A roller chain 17 mm wide runs along a steel tray between two sprockets 660 mm apart. Its lower run is 7.5 mm above the tray when taut, and when slack it must come to rest on something that neither wears the chain nor rattles. Design that piece.

Taking the chain's centreline as datum, the tray has M4 threads 16.6 mm to one side, at mid-length and 280 mm either way. Room across is from 12 mm on the far side of the chain to 36 mm on the screws' side. The run weighs about 5 N, passes at up to 0.7 m/s in both directions, and picks up warehouse dust. Temperatures are 5 to 40 °C, and 600 pieces are needed a year.

With only 5 N on it, the piece needs a low-friction surface, not strength. Acetal slides well against steel without oil. It is cut by laser from 6 mm sheet, which leaves 1.5 mm under the taut chain, so it is touched only when the run hangs slack.

At 690 long it reaches past both sprocket centres and supports the whole run. Its 34 mm width covers the chain and leaves a margin for the screws. These sit 16.6 mm off the centreline, so their heads stand beside the chain, about 4.6 mm clear of its pins.

Acetal grows far more than the steel below: 280 mm × 0.00011 × 20 K = 0.6 mm from the middle to an outer screw. The middle hole is therefore round and fixes the strip, while the outer two are slots with 1.5 mm of travel each way.

CAD program (CadQuery, mm):

```python
"""Wear strip. Its outer screws stand in slots, so that it can grow with the warmth.
The origin is the strip's middle, on the tray: the chain's centreline lies at y = -5.6, and the screws at y = 11."""

import cadquery as cq

WEAR_Y, WEAR_SIZE, WEAR_SCREW_Y, WEAR_SCREWS_X = 387, (690, 34, 6), 398, (-280, 0, 280)  # both Y values, of the strip's middle and of its screws, count from the middle of the vehicle that carries the tray
CLEARANCE = {3: 3.4, 4: 4.5, 5: 5.5, 6: 6.6, 8: 9, 10: 11, 12: 13.5}

strip = (
    cq.Workplane("XY")
    .box(*WEAR_SIZE, centered=(True, True, False))
    .edges("|Z")
    .fillet(3)
    .faces(">Z")
    .workplane(origin=(0, 0, 0))
    .pushPoints([(x, WEAR_SCREW_Y - WEAR_Y) for x in WEAR_SCREWS_X if x])
    .slot2D(3 + CLEARANCE[4], CLEARANCE[4])
    .cutThruAll()
    .pushPoints([(x, WEAR_SCREW_Y - WEAR_Y) for x in WEAR_SCREWS_X if not x])
    .hole(CLEARANCE[4])
)

result = strip
```
